- This gear takes the swing motor's torque to the central wheel of a robot arm's base reducer.
- Motor shaft: 22 mm diameter, standing 44 mm out of the flange face, with a 6 mm key whose top is 13.5 mm from the axis. A 5 mm high pilot surrounds the shaft's root.
- Wheel: 71 teeth, module 2, 20° pressure angle. Its axis is 92 mm away, and its teeth lie 22 to 42 mm from the motor's flange face.
- Room round the shaft: 56 mm diameter, open toward the wheel.
- Load: 24 N m peak in both directions, at up to about 3,900 rpm, with many reversals.
- It runs in grease in a closed room.
- 150 a year are needed.

The centre distance fixes the tooth count: 2 × 92 / 2 − 71 = 21 teeth. The peak tooth force is 24 N m / 0.021 m ≈ 1,150 N. On a 20 mm face that is about 90 MPa at the tooth root, which is modest, so wear from constant reversing decides the material. I take 16MnCr5, turned, hobbed and case-hardened.

A hub carries the gear back along the shaft and holds an M5 set screw, a quarter turn from the key. Its 36 mm diameter is just under the 37 mm root circle, so the hob runs out freely over it. It still leaves a 7 mm wall for the thread.

The whole piece is 36 mm long and ends 1 mm short of the motor's pilot. The keyway is broached right through. From its corner to the tooth root 4.4 mm of metal remains, more than two modules.

CAD program (CadQuery, mm):

```python
"""J1 pinion, on the swing motor's shaft. z = 0 is its toothed end, 42 mm from the motor's flange face, and z runs toward the motor."""

import math
import cadquery as cq

# J1 motor
SHAFT, KEY, KEY_TOP = 22, 6, 13.5
# J1 gears
MODULE, PINION, WIDTH, HUB_D, LENGTH = 2, 21, 20, 36, 36
BACKLASH, KEY_PLAY = 0.1, 0.3


def polar(r, angle):
    return r * math.cos(math.radians(angle)), r * math.sin(math.radians(angle))


def pinion_blank():
    """The turned piece, with a lead-in at each edge."""
    tip, hub, bore, edge = MODULE * (PINION + 2) / 2, HUB_D / 2, SHAFT / 2, 0.5
    outside = [
        (tip - edge, 0), (tip, edge), (tip, WIDTH - edge), (tip - edge, WIDTH),
        (hub, WIDTH), (hub, LENGTH - edge), (hub - edge, LENGTH),
    ]
    inside = [(bore + edge, 0), (bore, edge), (bore, LENGTH - edge), (bore + edge, LENGTH)]
    return cq.Workplane("XZ").polyline(outside + inside[::-1]).close().revolve(360, (0, 0, 0), (0, 1, 0))


def involute(sketch, module, teeth):
    """A spur gear's outline, 20 degrees, with a tooth on +x."""
    pitch, pressure = module * teeth / 2, math.radians(20)
    base, root, tip = pitch * math.cos(pressure), pitch - 1.25 * module, pitch + module + 0.05

    def half(r):
        a = math.acos(min(base / r, 1))
        return math.degrees((math.pi * module / 2 - BACKLASH) / (2 * pitch) + math.tan(pressure) - pressure - math.tan(a) + a)

    low = max(base, root)
    middle = (low + tip) / 2
    for k in range(teeth):
        angle = 360 * k / teeth
        start = polar(root, angle - half(root))
        sketch = sketch.lineTo(*start) if k else sketch.moveTo(*start)
        sketch = (
            sketch.lineTo(*polar(low, angle - half(low)))
            .threePointArc(polar(middle, angle - half(middle)), polar(tip, angle - half(tip)))
            .lineTo(*polar(tip, angle + half(tip)))
            .threePointArc(polar(middle, angle + half(middle)), polar(low, angle + half(low)))
            .lineTo(*polar(root, angle + half(root)))
        )
    return sketch.close()


def tooth_gaps(module, teeth, width):
    return involute(cq.Workplane("XY").circle(module * (teeth + 6) / 2), module, teeth).extrude(width)


def keyway():
    return cq.Workplane("XY").box(KEY_TOP + KEY_PLAY, KEY, LENGTH, centered=(False, True, False))


def pinion_screw():
    """The M5 set screw's hole, from the hub into the bore."""
    return (
        cq.Workplane("XZ", origin=(0, HUB_D / 2, (WIDTH + LENGTH) / 2))
        .circle(5 / 2)
        .extrude((HUB_D - SHAFT) / 2 + 0.5)
    )


pinion = (
    pinion_blank()
    .cut(tooth_gaps(MODULE, PINION, WIDTH))
    .cut(keyway())
    .cut(pinion_screw())
)

result = pinion
```
